- Job: carry heat across a gap from electronics to an aluminium part in a drone. One piece must suit two places.
- Place A, four per drone: between a speed controller's transistors and a flat motor flange, 65 mm across. Gap 2.0 mm. From the motor axis, a spinning clip reaches radius 6, and 4 mm spacers stand at (0, ±17).
- Place B, two per drone, side by side: between a processor's 44 x 50 mm heat spreader and a flat casting. Gap 2.0 mm; 8 W in all.
- Both gaps vary by a few tenths with soldering and casting.
- The parts are screwed together once and vibrate in flight. The contact must not short the transistors.
- 30,000 a year.

The gap varies and the transistors must stay insulated, so a soft, filled silicone sheet fits better than a metal block or paste. At 2.5 mm thick it is squeezed by 0.5 mm, or 20 %, in a 2.0 mm gap, which takes up the tolerance.

The pad is 11 x 26 mm. Beside the motor axis it lies from 9.5 to 20.5 mm out, 3.5 mm clear of the spinning clip before it is squeezed. It needs that room. Silicone keeps its volume, so in a 2.0 mm gap the width can grow to 11 x 2.5 / 2.0 = 13.8 mm, 1.4 mm a side, and in a 1.7 mm gap to 16.2 mm, 2.6 mm a side, which still leaves 0.9 mm. A pad 2 mm further in would reach 1.1 mm into the clip's path. The speed controller's designer is asked to keep the transistors inside the strip from 9.5 to 20.5 mm. Two fit easily on the processor. Each then passes 4 W through about 285 mm². With a sheet of 3 W/m K, that costs 4 x 0.002 / (3 x 0.000285) = 9 K.

A steel-rule die cuts the plain outline from sheet. Corners of 1 mm radius keep the soft edge from tearing as it is peeled and placed.

The model, in FreeCAD:

```python
"""Thermal pad."""

import FreeCAD as App
import Part
from FreeCAD import Vector

PAD_T = 2.5

THERMAL_PAD = (11, 26, 1, -15)  # far enough from the motor's axis to spread without touching the clip

# under the speed controller's transistors and the vision processor
w, h, r, x = THERMAL_PAD
sheet = Part.makeBox(w, h, PAD_T, Vector(x - w / 2, -h / 2, 0))
sheet = sheet.makeFillet(r, [e for e in sheet.Edges if e.BoundBox.ZLength > PAD_T / 2])

result = sheet
Part.show(result)
```
